- Joins a drive wheel's rim to its gear reducer, in a mobile robot. 1200 a year.
- Datum: the reducer's output face; outward is plus.
- Reducer: 40 mm pilot, 2.5 mm high; three M6 threads 10 mm deep on a 50 mm circle. The output flange is 64 mm across; behind it the fixed housing, 72 mm across, ends at −10.5.
- Rim: its 8 mm web seats at +6 and centres on 92 mm; six M5 screws on a 113 mm circle, which reach 11 mm past the seat. Inboard of the seat the rim is open to 125 mm.
- Nothing may stand beyond +14, the wheel's outer face.
- Load: 400 N at the tyre's middle, at −6, and 32 N·m peak.
- The rim must come off without disturbing the reducer. Indoor dust.

Two pilots must run true to each other, so the hub is turned, from 6061-T6 bar. Drilling, counterboring and tapping follow on the mill.

A 40.03 mm recess, 3 mm deep, fits over the reducer's pilot. A 91.96 mm spigot centres the rim. The face between them is 14 mm thick and ends flush with the wheel. Its three M6 heads sink 6.5 mm, which leaves 7.5 mm under them; an M6 × 16 screw then has 8.5 mm of thread in the reducer.

From +6 to the output face there would be only 6 mm for the rim's M5 threads. A ring therefore runs back to −8 and makes them 14 mm deep. Its 78 mm bore passes 7 mm outside the output flange, and its end stays 2.5 mm from the fixed housing. The 124 mm outside leaves 0.5 mm all round in the rim.

The rim has its own six screws, so it comes off alone. Anodising is masked at seats and threads.

The part in CadQuery (millimetres):

```python
"""Hub. Piloted on the reducer's output flange, whose own bearings carry the wheel.

z runs outward from the robot's middle; the reducer's output face, the brief's datum, lies at z = 211.
"""

import math
import cadquery as cq

CLEAR = {3: 3.4, 4: 4.5, 5: 5.5, 6: 6.6}
LEAD_IN = 0.5
RUNNING = 0.04
TYRE_IN = 185
TYRE_W = 40
RIM_WEB = 8
RIM_PCD = 113
HUB_D, HUB_PILOT, HUB_FACE_T, HUB_BACK, HUB_BORE = 124, 92, 14, 203, 78
OUTPUT_PILOT, OUTPUT_PCD = 40, 50  # flange of the wheel reducer


def sin(degrees):
    return math.sin(math.radians(degrees))


def cos(degrees):
    return math.cos(math.radians(degrees))


TYRE_OUT = TYRE_IN + TYRE_W


def ring(pcd, angles):
    return [(pcd / 2 * cos(a), pcd / 2 * sin(a)) for a in angles]


RIM_SCREWS = ring(RIM_PCD, range(0, 360, 60))
HUB_SCREWS = ring(OUTPUT_PCD, (30, 150, 270))
OUTPUT_Y, HUB_FLANGE_Y = TYRE_OUT - HUB_FACE_T, TYRE_OUT - RIM_WEB
HUB_SINK = 6.5
HUB_RECESS = 3
HUB_RELIEF = 36

bore, body, pilot, recess, c = HUB_BORE / 2, HUB_D / 2, (HUB_PILOT - RUNNING) / 2, (OUTPUT_PILOT + 0.03) / 2, LEAD_IN
floor = OUTPUT_Y + HUB_RECESS

hub = (
    cq.Workplane("XZ")
    .polyline([
        (0, floor + c), (HUB_RELIEF / 2, floor + c), (HUB_RELIEF / 2, floor), (recess, floor), (recess, OUTPUT_Y + c),
        (recess + c, OUTPUT_Y), (bore, OUTPUT_Y), (bore, HUB_BACK + c), (bore + c, HUB_BACK), (body - c, HUB_BACK),
        (body, HUB_BACK + c), (body, HUB_FLANGE_Y - 1), (body - 1, HUB_FLANGE_Y), (pilot, HUB_FLANGE_Y),
        (pilot, TYRE_OUT - 1), (pilot - 1, TYRE_OUT), (0, TYRE_OUT),
    ])
    .close()
    .revolve(360, (0, 0, 0), (0, 1, 0))
    .copyWorkplane(cq.Workplane("XY", origin=(0, 0, TYRE_OUT)))
    .pushPoints(HUB_SCREWS)
    .cboreHole(CLEAR[6], 11, HUB_SINK)
    .copyWorkplane(cq.Workplane("XY", origin=(0, 0, HUB_FLANGE_Y)))
    .pushPoints(RIM_SCREWS)
    .hole(5)
)

result = hub
```
